A uniformed robot's left sleeve slides over the front of its shoulder joint whenever the arm moves. Design a guard that keeps the cloth off the link and its screws.

Datum is the shoulder's centre, with the arm hanging. The link's flat front face lies 49 mm forward. It is 54 mm wide, rounded at the top round the joint's axis, and runs down the arm to 122 mm below the axis. It has two M3 threads, 38 mm below the axis and 13 mm either side. A cable comes out at the axis and runs down the middle of the face, about 4 mm proud of it, to a window 50 to 76 mm below the axis.

The sleeve's outer surface leans 7° further forward than the link. Along its own line, its front stands 62 mm forward at shoulder height, 61 at 40 mm down and 53 at 85 down, and it is 114 mm wide at 40 down. The cloth is 1 mm thick, and 3 mm where seams cross. The only load is rubbing cloth and the odd knock. We build 50 a year.

The guard has to follow the sleeve, a surface curved both ways. At 50 a year, that means printing in PA12.

I set its outer face 3 mm under the sleeve's surface, so that crossing seams can slide over it without showing. The wall is 2 mm, enough for cloth and knocks.

Its outline has a radius of 36 mm near the joint's axis, and narrows to a squarer lower end. It overhangs the 54 mm link by 9 mm at the top, about 4 mm low on the outer side and 3 mm past the lower end, so there the cloth meets a smooth skin before it can reach the link's edge. A plain oval, with a lower radius of 32 mm, would be narrower than the link from 95 mm below the axis and end at 110 mm, 12 mm short of the link's end. The sharp edges left bare would wear the cloth.

The inner side is tighter. The link's lower inner corner lies less than 4 mm under the sleeve's surface, too little for the 3 mm of seams and a 2 mm wall. So the guard lies on the link's face there, and thins to a 1.2 mm rim that ends flush with the link's side at the corner. The rim stands about half a millimetre above the line of the skin, so a crossing seam may show slightly as it passes.

Elsewhere the skin stands clear of the link and its cable, so two wells reach back from it to the threads. Each is 9.6 mm across with a 3 mm floor. The M3 heads sit down in 6.8 mm bores, where the cloth can't catch on them.

The model, in CadQuery:

```python
"""Shoulder cover left. The origin is the shoulder's centre; z runs up along the sleeve, 7 degrees off the link, and -y is forward."""

import math
import cadquery as cq

SWING, SPREAD = 6, 1.5  # the arms as they hang: forward and outward
SLEEVE_SWING = 13

# Each link is cut from angle: leg A takes the parent's flange at x = a; leg B holds the next actuator at z = b
SHOULDER_A, SHOULDER_B = 34, 64
YAW_A, YAW_THICK = 122, 14
COVER_SCREW_X = 84  # how far the pair lies from the corner
COVER_SCREW_Y, COVER_FLOOR, COVER_HOLE = 13, 3, 3.9

SLEEVE = ((-515, -39, 66, -60, 48, 2.1), (-440, -42, 66, -53, 58, 2.1), (-340, -45, 66, -43, 72, 2.2), (-240, -45, 64, -34, 85, 2.3),
          (-150, -45, 60, -42, 78, 2.4), (-85, -46, 58, -53, 72, 2.6), (-40, -58, 56, -61, 66, 2.9), (5, -68, 54, -62, 62, 3.2),
          (30, -70, 52.5, -59, 60, 3.3), (44, -68, 50, -52, 54, 3.3), (54, -64, 42, -40, 43, 3.2), (60, -58, 30, -28, 31, 3))  # about the shoulder, along the line to the cuff
PARTING = 6  # x of the widest lines
CLOTH, COVER = 1, 2  # thickness of the uniform, and of the covers under it
SEAM = 2 * CLOTH


def even(rows):
    """Closer rows, on curves that pass through the given ones and never overshoot them."""
    steps = [math.hypot(b[0] - a[0], max(abs(v - u) for u, v in zip(a[1:5], b[1:5]))) ** 0.5 for a, b in zip(rows, rows[1:])]
    rates = [[(v - u) / h for u, v in zip(a, b)] for a, b, h in zip(rows, rows[1:], steps)]
    slopes = [rates[0], *([2 * p * q / (p + q) if p * q > 0 else 0 for p, q in zip(a, b)] for a, b in zip(rates, rates[1:])), rates[-1]]
    run, out, count = [0], [], 2 * len(rows) + 4
    for step in steps:
        run.append(run[-1] + step)
    for i in range(count):
        s = run[-1] * i / (count - 1)
        k = min(sum(start <= s for start in run), len(steps)) - 1
        t, h = (s - run[k]) / steps[k], steps[k]
        out.append([(1 + 2 * t) * (1 - t) ** 2 * a + t * (1 - t) ** 2 * h * p + t * t * (3 - 2 * t) * b + t * t * (t - 1) * h * q
                    for a, b, p, q in zip(rows[k], rows[k + 1], slopes[k], slopes[k + 1])])
    return out


def girth(z, x0, x1, y0, y1, n, count=32):
    """Points round one row. The widest lines lie on PARTING, where the halves part."""
    x, y, points = PARTING, (y0 + y1) / 2, []
    for k in range(count):
        turn = (k + 3.5) * math.tau / count
        c, s = math.cos(turn), math.sin(turn)
        r = (abs(c) ** n + abs(s) ** n) ** (-1 / n)
        points.append(cq.Vector(x + r * c * (x1 - x if c > 0 else x - x0), y + r * s * (y1 - y if s > 0 else y - y0), z))
    return points


def body(rows, depth):
    """The solid whose face lies this deep under the skin of these rows; its top sinks as well."""
    grid, wires = [girth(*row) for row in even(rows)], []
    last = len(grid) - 1
    for i, ring in enumerate(grid):
        below, above, points = grid[max(i - 1, 0)], grid[min(i + 1, last)], []
        for k, p in enumerate(ring):
            out = (ring[(k + 1) % len(ring)] - ring[k - 1]).cross(above[k] - below[k]).normalized()
            level = cq.Vector(out.x, out.y, 0)
            if i == last:
                out = level + cq.Vector(0, 0, 1)
            elif i == 0:
                out = level * (1 / level.Length ** 2)
            points.append(p - out * depth)
        edge = cq.Edge.makeSpline(points, periodic=True, parameters=list(range(len(ring) + 1)))
        wires.append(cq.Wire.assembleEdges([edge]))
    return cq.Solid.makeLoft(wires)


def layer(rows, outer, inner):
    """The wall between two depths under the skin, open below."""
    side, foot, top = body(rows, outer).Faces()
    lining, floor, roof = body(rows, inner).Faces()
    rim = cq.Face.makeFromWires(foot.outerWire(), [floor.outerWire()])
    return cq.Solid.makeSolid(cq.Shell.makeShell([side, lining, rim, top, roof])).fix()


def outline(plane, *discs):
    """A sketch drawn anticlockwise round ends (u, v, radius)."""
    tangents = []
    for (px, py, r), (qx, qy, s) in zip(discs, discs[1:] + discs[:1]):
        turn = math.atan2(qy - py, qx - px) - math.acos((r - s) / math.hypot(qx - px, qy - py))
        c, n = math.cos(turn), math.sin(turn)
        tangents.append(((px + r * c, py + r * n), (qx + s * c, qy + s * n)))
    sketch = cq.Workplane(plane).moveTo(*tangents[0][0])
    for (_, end), (onward, _) in zip(tangents, tangents[1:] + tangents[:1]):
        sketch = sketch.lineTo(*end).tangentArcPoint(onward, relative=False)
    return sketch.close()


def turned(axis, angle):
    return cq.Location((0, 0, 0), axis, angle)


def shoulder_roll_link():
    """The place of the link on the shoulder roll flange, as the sleeve sees it."""
    pitch = cq.Location(cq.Plane((-SHOULDER_B, 0, 0), (0, 1, 0), (1, 0, 0))) * turned((0, 0, 1), -SWING)
    roll = pitch * cq.Location((-SHOULDER_A, 0, 0)) * cq.Location(cq.Plane((-1, 0, SHOULDER_B), (0, 0, 1), (-1, 0, 0)))
    hub = roll * turned((0, 0, 1), 90 + SPREAD)
    return turned((1, 0, 0), SLEEVE_SWING) * hub * turned((1, 0, 0), 180) * cq.Location((-YAW_A, 0, -YAW_THICK))


def make_shoulder_cover():
    """Keeps the sleeve off the shoulder roll flange."""
    link = cq.Plane(shoulder_roll_link())
    depth = SEAM + CLOTH  # two seams cross on it
    seats = [(COVER_SCREW_X, -COVER_SCREW_Y), (COVER_SCREW_X, COVER_SCREW_Y)]

    rim = outline(link, (-2, -26.9, 2), (50, -30.9, 2)).extrude(1.2, both=True)  # a rim on the link's inner edge, where the skin runs out
    room = outline(link, (0, -24, 3), (YAW_A - 4, 0, 36), (5, 23, 8)).extrude(-100)  # past the link's end
    cover = cq.Workplane(obj=layer(SLEEVE, depth, depth + COVER)).union(rim).intersect(room)

    # A well for each cover screw, from its seat on the frame out into the wall
    wells = cq.Workplane(link).pushPoints(seats).circle(4.8).extrude(-300).intersect(cq.Workplane(obj=body(SLEEVE, depth + COVER / 2)))
    holes = cq.Workplane(link).pushPoints(seats).circle(COVER_HOLE / 2).extrude(-COVER_FLOOR)
    heads = cq.Workplane(link).workplane(offset=-COVER_FLOOR).pushPoints(seats).circle(6.8 / 2).extrude(-300)
    return cover.union(wells).cut(holes).cut(heads)


result = make_shoulder_cover()
```
